A drive wheel's axle runs in two 6005 bearings, and their inner rings must stay 8 mm apart. Please design what sits between them.

The axle is 25.01 mm in diameter there. The end faces of the inner rings reach out to 32 mm diameter. Around your part lies a stationary ring with a 41 mm bore, also 8 mm long, which keeps the outer rings apart. Your part turns with the axle at up to 191 rpm.

When one wheel carries its whole side of the laden vehicle, 785 N, and scrubs sideways at a friction of 0.6, up to 470 N passes along the axle through this part. The space is closed by a seal. We need 400 a year.

Only the length is critical: it must equal the outer ring's 8 mm, or the two bearings are loaded against each other. A plain ring turned from steel tube gives two parallel faces with little to cut away. Turned to a common ±0.1 mm, it and the stationary ring could still differ by 0.2 mm, so the two are then ground together on one magnetic chuck, to the same length within 0.02 mm.

The bore is 25.2 mm, which slides over the 25.01 mm axle with 0.19 mm to spare; the bearings do the centring. The outside is 31 mm, so the ring bears only on the inner rings' faces, which end at 32, and stays 5 mm clear of the stationary ring all round.

The face area is 0.785 x (31² - 25.2²) = 256 mm², so 470 N presses with 1.8 MPa. Mild steel S235 is ample, with a black finish.

The part in CadQuery (millimetres):

```python
"""Inner spacer."""

import cadquery as cq

BEARING_BORE = 25
BEARING_RACE = 32
SPACER_W = 8

INNER_SPACER = (BEARING_RACE - 1, BEARING_BORE + 0.2)


def ring(outer, inner, length):
    return cq.Workplane("XY").circle(outer / 2).circle(inner / 2).extrude(length)


result = ring(*INNER_SPACER, SPACER_W)
```
